We need the base of an upright ball screw axis that lifts a screwdriver. Datum: motor end, centreline, underside; x along the screw.

- Underneath, a carriage: M5 threads at (286/352, ±17), 4 mm pins at (286/352, 0).
- On top, two rails 15 wide and 406 long, at y ±33 from x 27, with M3 screws every 40 from x 50 to 410.
- Bearing units, 60 wide: M6 screws at x 6, 19 and 445, y ±23. The screw's axis is 25 above their seat; its nut's flange is 53 across and travels between them.
- End plates at x 0 and 455: M5 at y ±40, z 6.
- Side covers at y ±50: M3 at x 21/227.5/434, z 6; at y -50 also switches at x 157/379.

Thrust reaches 1,270 N. Rails and bearings must line up without measuring. Thirty a year.

Everything that guides the screw sits on this plate, so its top is finished in one milling set-up. It is 6061, 455 x 100 x 12.

Shoulders 1.5 high do the lining up. Each rail is pushed against one at its inner edge, y ±25.5. The bearing units are pushed against a shoulder at y 30; the one opposite stands off 0.5 mm, so the unit can't jam between them.

The nut's flange has a radius of 26.5, but its axis is only 25 above the seat. A groove 22 wide and 2.5 deep lets it pass with at least 0.8 mm of air.

The M5 screws to the carriage are sunk 6 mm. Their 10 mm counterbores just fit between groove and rail shoulder. One pin gets an H7 hole, the other a slot with 0.5 mm of room each way, so that small errors in pitch don't matter. End and side threads lie at mid-thickness.

The part in CadQuery (millimetres):

```python
"""Z base."""

import cadquery as cq

SIDES = (-1, 1)
PITCH = {3: 0.5, 4: 0.7, 5: 0.8, 6: 1, 8: 1.25, 12: 1.75}
CORE = {3: 2.5, 4: 3.3, 5: 4.2, 6: 5, 8: 6.8, 12: 10.2}
CLEAR = {3: 3.4, 4: 4.5, 5: 5.5, 6: 6.6, 8: 9}
COUNTERBORE = {3: 6.5, 4: 8, 5: 10, 6: 11, 8: 15}
DOWEL_FLOAT = 0.5  # of two dowels, the second has this much room each way in a slot
DATUM_H, SEAT_PLAY = 1.5, 0.5  # rails, blocks and bearing units are screwed down against one milled shoulder; the other stands off
Z_MODULE_L = 455
Z_MODULE_W = 100
MODULE_T = 12
END_SCREW_Y = 40
RAIL_W = 15
RAIL_PITCH = 40
RAIL_Y = 33
RAIL_START = 27
Z_RAIL_L = 406
FIXED_L = 25
FLOATING_L = 20
SUPPORT_W = 60
SUPPORT_Y = 23
FIXED_HOLES = [(x, s * SUPPORT_Y) for x in (6, 19) for s in SIDES]
NUT_GROOVE = (22, 2.5)  # in the base, for the nut's flange
CARRIAGE_HOLES = [(sx * 17, sy * RAIL_Y) for sx in SIDES for sy in SIDES]
CARRIAGE_DOWELS = [(0, s * RAIL_Y) for s in SIDES]
Z_LIMIT_X = (157, 379)
SHEET_SCREW_X = 21  # from each end; and one in the middle
X_HEIGHT = 1236
Z_ORIGIN = 1555


def tapped(size, depth, places):
    """Blind threads, drilled three pitches deeper."""
    core, deep = CORE[size], depth + 3 * PITCH[size]
    profile = [
        (0, 0),
        (size / 2, 0),
        (size / 2, -depth),
        (core / 2, -depth),
        (core / 2, -deep),
        (0, -deep - 0.3 * core),  # the drill's point
    ]
    thread = cq.Workplane("XZ").polyline(profile).close().revolve(360, (0, 0), (0, 1)).val()
    return places.eachpoint(lambda loc: thread.moved(loc), True)


def rail_holes(length):
    count = int((length - 20) // RAIL_PITCH) + 1
    return [(k - (count - 1) / 2) * RAIL_PITCH for k in range(count)]


def z_base_points(points):
    """Where points of the X carriage lie on the Z base."""
    return [(Z_ORIGIN - X_HEIGHT + y, x) for x, y in points]


# shoulders for the rails and the bearing units, milled in one set-up with their seats
rail_shoulders = [(Z_MODULE_L / 2, s * (RAIL_Y - RAIL_W / 2 - 1.5)) for s in SIDES]
cheeks = [
    (x, s * (cheek + 2))
    for s, cheek in zip(SIDES, (SUPPORT_W / 2 + SEAT_PLAY, SUPPORT_W / 2))
    for x in (8, Z_MODULE_L - 8)
]

groove_start, groove_end = FIXED_L + 8, Z_MODULE_L - FLOATING_L - 1
groove = (
    cq.Workplane("XY")
    .box(groove_end - groove_start, *NUT_GROOVE, centered=(False, True, False))
    .edges("|Z")
    .fillet(3.5)
    .translate((groove_start, 0, MODULE_T - NUT_GROOVE[1]))
)

rail_screws = [(RAIL_START + Z_RAIL_L / 2 + x, s * RAIL_Y) for x in rail_holes(Z_RAIL_L) for s in SIDES]
support_screws = FIXED_HOLES + [(Z_MODULE_L - FLOATING_L / 2, s * SUPPORT_Y) for s in SIDES]
first_dowel, second_dowel = z_base_points(CARRIAGE_DOWELS)

base = (
    cq.Workplane("XY", origin=(0, 0, MODULE_T))
    .pushPoints([(Z_MODULE_L / 2, 0)])
    .rect(Z_MODULE_L, Z_MODULE_W)
    .extrude(-MODULE_T)
    .pushPoints(rail_shoulders)
    .rect(Z_MODULE_L - 80, 3)
    .extrude(DATUM_H)
    .pushPoints(cheeks)
    .rect(16, 4)
    .extrude(DATUM_H)
    .cut(groove)
    .pushPoints(rail_screws)
    .circle(3 / 2)
    .cutBlind(-MODULE_T)
    .pushPoints(support_screws)
    .circle(6 / 2)
    .cutBlind(-MODULE_T)
    .pushPoints(z_base_points(CARRIAGE_HOLES))
    .cboreHole(CLEAR[5], COUNTERBORE[5], 6)
    # An H7 hole and a slot, right through.
    .pushPoints([first_dowel])
    .circle(4 / 2)
    .cutBlind(-MODULE_T)
    .pushPoints([second_dowel])
    .slot2D(2 * DOWEL_FLOAT + 4, 4)
    .cutBlind(-MODULE_T)
)

left = cq.Workplane("ZY", origin=(0, 0, MODULE_T / 2))
right = cq.Workplane("YZ", origin=(Z_MODULE_L, 0, MODULE_T / 2))
front = cq.Workplane("XZ", origin=(0, -Z_MODULE_W / 2, MODULE_T / 2))
back = cq.Workplane("ZX", origin=(0, Z_MODULE_W / 2, MODULE_T / 2))
sheet_screws = (SHEET_SCREW_X, Z_MODULE_L / 2, Z_MODULE_L - SHEET_SCREW_X)

result = (
    base.cut(tapped(5, 14, left.pushPoints([(0, s * END_SCREW_Y) for s in SIDES])))
    .cut(tapped(5, 14, right.pushPoints([(s * END_SCREW_Y, 0) for s in SIDES])))
    .cut(tapped(3, 8, front.pushPoints([(x, 0) for x in sheet_screws + Z_LIMIT_X])))
    .cut(tapped(3, 8, back.pushPoints([(0, x) for x in sheet_screws])))
)
```
